- Centre section of a waterproof servo (IP67). Carries motor, sensor and lower gear seats; 50,000 a year.
- Datum: body centre on the upper joint, +x to the cable end, z up. Lower joint at z -13. Body passes a 33.5 x 17.5 opening.
- Motor: x -7.4, Ø13 with 12 mm flats, face at -1.8, nose Ø4 x 0.7; pinion Ø2.18 up to +0.9.
- Long pin's bush: x -0.9, Ø4 x 1.6, bottom at -1.8; 90 N.
- Wheel on that pin: Ø11.58, z 0 to +0.9.
- Short pin: x -8.4, Ø2, bottom at +1.1; its gear rests at +2.38; 20 N.
- Output bush: x 7.7, Ø7 x 3, top at -0.35; 112 N.
- Sensor: x 7.7, 9 mm square, face at -4.15, nose Ø5.8.
- Circuit board: top at -15.8.
- Four 1.6 screws on 29 x 13.4.
- Seal cords: 0.53 x 0.7, path 30.7 x 15.1, both joints.
- Grommet window: 5.4 x 3, on the lower joint.

Parts load from both sides, so this is an open frame with a 1.45 mm deck across it. Injection moulded PA6-GF30 forms all the seats in one piece, with cores from above and below the deck.

The motor overlaps the long pin's bush in plan. That bush therefore uses the deck's full depth, and a 0.8 mm floor supports it only beside the can. The short pin stands on a Ø6.4 tower over the motor pinion. A Ø12 recess for the wheel cuts into this tower and leaves about 0.5 mm beside the pin, which is acceptable at 20 N.

A 6 mm deep collar fits closely round the motor's flats and takes its reaction. Ribs key the square sensor, and four legs set the board's height.

Both seal grooves, 0.75 x 0.54 mm, are in this piece, so the mating rims stay flat. The cord is squeezed 23 %. Lips 0.8 mm high locate the other two case pieces.

CAD program (build123d, mm):

```python
"""Middle case. Here z = 0 is the floor that the servo stands on; the upper joint, the brief's datum, is at z = 19.3."""

import collections
import functools
import math
from build123d import *

LENGTH = 32.4
WIDTH = 16.8
CORNER_R = 1.0
DRAFT = 0.5
BASE_Z = 0.3  # the servo stands on its four screw heads
LOWER_Z = BASE_Z + 6.0  # joint of bottom cover and middle case
UPPER_Z = BASE_Z + 19.0  # joint of middle case and top case
SLIT_L, END_SLIT_L, SLIT_H = 20.3, 7.0, 0.2  # reliefs in the joints; they end outside the sealing rings
OUTPUT_X = 7.7
INSIDE_R = 0.4
SCREW_X, SCREW_Y = 29.0, 13.4
CLEAR_D = 1.8
RING_L, RING_W, RING_CUT, RING_R = 30.7, 15.1, 4.2, 2.0
GROOVE_W = 0.75
GROOVE_H = 0.54
LIP_T, LIP_H, LIP_PLAY, LEAD_IN = 0.8, 0.8, 0.05, 0.3
LIP_OUT = -GROOVE_W / 2
LIP_IN = LIP_OUT - LIP_T
Mesh = collections.namedtuple("Mesh", "module pinion wheel angle shift tip_cut backlash")
MESH_1 = Mesh(0.2, 8, 57, 20, 0.55, 0.1, 0.04)  # motor pinion and the wheel on the long pin
MESH_2 = Mesh(0.3, 10, 40, 20, 0.65, 0.1, 0.04)
MESH_3 = Mesh(0.3, 11, 39, 20, 0.45, 0, 0.035)
MESH_4 = Mesh(0.4, 10, 33, 25, 0.25, 0, 0.04)
CENTRES = [mesh.module * (mesh.pinion + mesh.wheel) / 2 for mesh in (MESH_1, MESH_2, MESH_3, MESH_4)]
LONG_PIN_X = OUTPUT_X - CENTRES[3]  # carries gears 1 and 3
SHORT_PIN_X = LONG_PIN_X - CENTRES[2]  # carries gear 2
MOTOR_X = LONG_PIN_X - CENTRES[0]
PIN_D = 2.0
PIN_BUSH_D, PIN_BUSH_L, BUSH_CHAMFER = 4.0, 1.6, 0.15  # a bush at each end of the long pin spreads its load on the nylon
BUSH_GRIP = 0.05  # of a pressed bush in its seat
WHEEL_2_T = 0.9
STUB_PROUD = 0.1
PINION_1_L = 4.0
END_PLAY = 0.08
PASS_GAP = 0.5  # between gears that pass over each other; half of it is left when all end play is taken up
DECK_UNDER_Z, THRUST_D, THRUST_H = UPPER_Z - 1.8, 4.0, 0.15
DECK_Z = DECK_UNDER_Z + PIN_BUSH_L - THRUST_H
GEAR_1_Z = DECK_Z + THRUST_H + END_PLAY
GEAR_3_Z = GEAR_1_Z + PINION_1_L + END_PLAY
GEAR_2_Z = GEAR_3_Z - PASS_GAP - WHEEL_2_T - STUB_PROUD
RECESS_D, TOWER_D, TOWER_Z, CHAMBER_D, CHAMBER_Z = 12.0, 6.4, GEAR_2_Z - END_PLAY, 2.7, UPPER_Z + 1.1
LONG_PIN_Z, SHORT_PIN_Z = DECK_UNDER_Z, CHAMBER_Z
LOWER_BUSH_D = 7.0
LOWER_BUSH_L = 3.0
LOWER_BOSS_D = 9.8
LOWER_BUSH_Z = DECK_Z - LOWER_BUSH_L
FOOT_T, FOOT_W = 0.8, 6.0  # the floors that the deck's two bushes are pressed down to
POT_Z = LOWER_BUSH_Z - FOOT_T
POCKET_H, POCKET_WALL, GLUE_GAP, FLAT_PLAY, NOSE_PLAY, NOSE_GAP, RIB_T, RIB_H = 6.0, 1.0, 0.06, 0.02, 0.01, 0.15, 0.9, 2.0
MOTOR_D = 13.0
MOTOR_FLATS = 12.0
MOTOR_L = 14.0
MOTOR_NOSE_D = 4.0
MOTOR_NOSE_H = 0.7
POT_W = 9.0
POT_NOSE_D = 5.8
BOARD_TOP_Z = DECK_UNDER_Z - MOTOR_L
LEDGE_X = 18.0
LEDGE_L = 2.0
LEAD_Z = LOWER_Z + 1.5
GROMMET_X = LENGTH / 2 - 0.1  # outer face of the wall at the notch
NECK_W = 5.4
NECK_H = 3.0
NECK_R = 0.8
NECK_L = GROMMET_X - (RING_L / 2 + LIP_IN)
ON_BASE = (Align.CENTER, Align.CENTER, Align.MIN)
HANGING = (Align.CENTER, Align.CENTER, Align.MAX)
OVER = (180, 0, 0)


def level(z):
    return Plane.XY.offset(z)


def lean(height):
    """How far a drafted wall moves over this height."""
    return height * math.tan(math.radians(DRAFT))


def body_plan(z):
    """Outline of the case at height z: nominal at the upper joint, narrowing toward the base."""
    grow = lean(z - UPPER_Z)
    with BuildSketch(level(z)) as plan:
        RectangleRounded(LENGTH + 2 * grow, WIDTH + 2 * grow, CORNER_R + grow)
    return plan.sketch


def ring_plan(out, z):
    """The sealing ring's path, moved outward by out, at height z."""
    with BuildSketch(level(z)) as plan:
        Rectangle(RING_L + 2 * out, RING_W + 2 * out)
        chamfer(plan.vertices(), RING_CUT + out * (2 - math.sqrt(2)))
        fillet(plan.vertices(), RING_R + out)
    return plan.sketch


def ring_band(inner, outer, z):
    return ring_plan(outer, z) - ring_plan(inner, z)


def screw_places(z):
    return [(i * SCREW_X / 2, j * SCREW_Y / 2, z) for i in (-1, 1) for j in (-1, 1)]


def ledge_places(z):
    """Where the board is supported, just inside each long wall."""
    return [(i * LEDGE_X / 2, j * (RING_W / 2 + LIP_OUT - LIP_T / 2), z) for i in (-1, 1) for j in (-1, 1)]


def roof_rim(solid):
    """The edges where a solid's roof meets its walls."""
    edges = [edge for face in solid.faces() if face.normal_at().Z > 0.3 for edge in face.edges()]
    return [edge for edge in edges if sum(edge.is_same(other) for other in edges) == 1]


def bush_seat(diameter, length, lead_in):
    """Room for a bush or a pin that enters at z = 0 and goes up, with its lead-in."""
    with BuildPart() as seat:
        Cylinder(diameter / 2, length, align=ON_BASE)
        Cone(diameter / 2 + lead_in, diameter / 2, lead_in, align=ON_BASE)
    return seat.part


def can_plan(x, z, gap=0.0, flat_gap=0.0):
    """Outline of the motor's can with its axis at x, at height z, with so much room at its arcs and flats."""
    with BuildSketch(level(z)) as plan:
        with Locations((x, 0)):
            Circle(MOTOR_D / 2 + gap)
            Rectangle(2 * MOTOR_D, MOTOR_FLATS + 2 * flat_gap, mode=Mode.INTERSECT)
    return plan.sketch


def motor_pocket():
    """The collar under the deck that holds the motor's can and clocks it by its flats; it runs into the side walls."""
    outer_r, mouth_z, grow = MOTOR_D / 2 + POCKET_WALL, DECK_UNDER_Z - POCKET_H, lean(POCKET_H)
    with BuildPart() as pocket:
        with BuildSketch(level(DECK_UNDER_Z)):
            with Locations((MOTOR_X, 0)):
                Circle(outer_r)
            with Locations((MOTOR_X + 0.6 * outer_r, 0)):
                Rectangle(2 * outer_r, WIDTH, align=(Align.MAX, Align.CENTER))
        extrude(amount=-POCKET_H, taper=DRAFT)
        # Floor of the pin bush's seat, beside the can
        with Locations((LONG_PIN_X, 0, DECK_UNDER_Z)):
            Box(2 * PIN_BUSH_D, FOOT_W, FOOT_T, align=HANGING)
        extrude(can_plan(MOTOR_X, mouth_z, GLUE_GAP + grow, FLAT_PLAY + grow), amount=POCKET_H, taper=DRAFT, mode=Mode.SUBTRACT)
        extrude(can_plan(MOTOR_X, mouth_z, GLUE_GAP + LEAD_IN, FLAT_PLAY + LEAD_IN), amount=LEAD_IN, taper=45, mode=Mode.SUBTRACT)
    return pocket.part


def potentiometer_seat():
    """The boss of the lower bush, which the potentiometer lies against, and the ribs that key its body."""
    half, rib_z = POT_W / 2 + LIP_PLAY, POT_Z - RIB_H
    with BuildPart() as seat:
        with BuildSketch(level(DECK_UNDER_Z)):
            with Locations((OUTPUT_X - half - RIB_T / 2, 0)):
                Rectangle(RIB_T, WIDTH)
            with Locations((OUTPUT_X, 0)):
                with GridLocations(POT_W / 2, 1, 2, 1):
                    Rectangle(RIB_T, WIDTH)
        extrude(amount=rib_z - DECK_UNDER_Z, taper=DRAFT)
        with Locations((OUTPUT_X, 0, POT_Z)):
            Cylinder(LOWER_BOSS_D / 2, DECK_UNDER_Z - POT_Z, align=ON_BASE)
            Box(2 * half, 2 * half, RIB_H, align=HANGING, mode=Mode.SUBTRACT)
        with BuildSketch(level(rib_z)):
            with Locations((OUTPUT_X, 0)):
                Rectangle(2 * (half + LEAD_IN), 2 * (half + LEAD_IN))
        extrude(amount=LEAD_IN, taper=45, mode=Mode.SUBTRACT)
    return seat.part


def motor_room():
    """The room under the deck, less the motor's pocket and the potentiometer's seat."""
    with BuildPart() as room:
        extrude(ring_plan(LIP_IN, LOWER_Z), amount=DECK_UNDER_Z - LOWER_Z, taper=DRAFT)
        fillet(roof_rim(room.part), INSIDE_R)
        add(motor_pocket(), mode=Mode.SUBTRACT)
        add(potentiometer_seat(), mode=Mode.SUBTRACT)
    return room.part


def wheel_recess():
    """The room of the first wheel over the deck."""
    with BuildPart() as recess:
        with Locations((LONG_PIN_X, 0, DECK_Z)):
            Cone(RECESS_D / 2, RECESS_D / 2 + lean(TOWER_Z - DECK_Z), TOWER_Z - DECK_Z, align=ON_BASE)
    return recess.part


def locating_lip(z, way):
    """The lip that enters the top case (way 1) or the bottom cover (way -1), with its lead-in."""
    with BuildPart() as lip:
        extrude(ring_plan(LIP_OUT, z), amount=way * LIP_H, taper=DRAFT)
        chamfer(lip.edges().group_by(Axis.Z)[-1 if way > 0 else 0], LEAD_IN)
        extrude(ring_plan(LIP_IN + lean(LIP_H), z + way * LIP_H), amount=-way * LIP_H, taper=DRAFT, mode=Mode.SUBTRACT)
    return lip.part


def neck_plan(grow, drop):
    """End view of the grommet's neck, grown at its top and sides and carried down by drop."""
    with BuildSketch(Plane.YZ) as plan:
        with Locations((0, NECK_H / 2 + grow)):
            Rectangle(NECK_W + 2 * grow, NECK_H + grow + drop, align=(Align.CENTER, Align.MAX))
        fillet(plan.vertices().group_by(Axis.Y)[-1], NECK_R + grow)
    return plan.sketch


@functools.cache
def make_middle_case():
    with BuildPart() as case:
        extrude(body_plan(UPPER_Z), amount=LOWER_Z - UPPER_Z, taper=DRAFT)
        add(motor_room(), mode=Mode.SUBTRACT)
        add(locating_lip(UPPER_Z, 1))
        add(locating_lip(LOWER_Z, -1))
        # Legs that the board lies against
        with BuildSketch(level(LOWER_Z)):
            with Locations(*ledge_places(0)):
                Rectangle(LEDGE_L, LIP_T)
        extrude(amount=BOARD_TOP_Z - LOWER_Z, taper=DRAFT)
        # Deck, with the tower of the short pin; the first wheel's room cuts into the tower and opens the motor pinion's chamber
        extrude(ring_plan(LIP_IN, UPPER_Z), amount=DECK_Z - UPPER_Z, mode=Mode.SUBTRACT)
        with Locations((SHORT_PIN_X, 0, DECK_Z)):
            Cylinder(TOWER_D / 2, TOWER_Z - THRUST_H - DECK_Z, align=ON_BASE)
            Cylinder(THRUST_D / 2, TOWER_Z - DECK_Z, align=ON_BASE)
        add(wheel_recess(), mode=Mode.SUBTRACT)
        with Locations((MOTOR_X, 0, DECK_UNDER_Z)):
            add(bush_seat(MOTOR_NOSE_D + 2 * NOSE_PLAY, MOTOR_NOSE_H + NOSE_GAP, BUSH_CHAMFER), mode=Mode.SUBTRACT)
            Cylinder(CHAMBER_D / 2, CHAMBER_Z - DECK_UNDER_Z, align=ON_BASE, mode=Mode.SUBTRACT)
        with Locations((OUTPUT_X, 0, POT_Z)):
            add(bush_seat(POT_NOSE_D + 2 * NOSE_PLAY, FOOT_T, BUSH_CHAMFER), mode=Mode.SUBTRACT)
        # Seats of the lower bush, the long pin's bush and the short pin, which stands on the chamber's rim
        for x, top, floor, diameter, lead_in in ((OUTPUT_X, DECK_Z, LOWER_BUSH_Z, LOWER_BUSH_D - BUSH_GRIP, LEAD_IN),
                                                 (LONG_PIN_X, DECK_Z, LONG_PIN_Z, PIN_BUSH_D - BUSH_GRIP, BUSH_CHAMFER),
                                                 (SHORT_PIN_X, TOWER_Z, SHORT_PIN_Z, PIN_D, BUSH_CHAMFER)):
            with Locations(Location((x, 0, top), OVER)):
                add(bush_seat(diameter, top - floor, lead_in), mode=Mode.SUBTRACT)
        # Ring grooves, and the reliefs in the lands outside them
        for z, way in ((UPPER_Z, -1), (LOWER_Z, 1)):
            extrude(ring_band(LIP_OUT, GROOVE_W / 2, z), amount=GROOVE_H, dir=(0, 0, way), mode=Mode.SUBTRACT)
            with BuildSketch(level(z)):
                with GridLocations(1, RING_W + 2, 1, 2):
                    Rectangle(SLIT_L, 2)
            extrude(amount=way * SLIT_H, mode=Mode.SUBTRACT)
            with BuildSketch(level(z)):
                with Locations(*[(side * (RING_L / 2 + 1), 0) for side in ((-1, 1) if z == UPPER_Z else (-1,))]):
                    Rectangle(2, END_SLIT_L)
            extrude(amount=way * SLIT_H / 2, mode=Mode.SUBTRACT)
        # Notch of the grommet
        notch = Pos(GROMMET_X, 0, LEAD_Z) * neck_plan(0, LIP_H)
        extrude(notch, amount=NECK_L + 1, both=True, mode=Mode.SUBTRACT)
        # Screw holes, cored from both ends
        half = (UPPER_Z - LOWER_Z) / 2
        with Locations(*screw_places(LOWER_Z + half)):
            Cone(CLEAR_D / 2 - lean(half), CLEAR_D / 2, half, align=ON_BASE, mode=Mode.SUBTRACT)
            Cone(CLEAR_D / 2, CLEAR_D / 2 - lean(half), half, align=HANGING, mode=Mode.SUBTRACT)
    return case.part


result = make_middle_case()
```
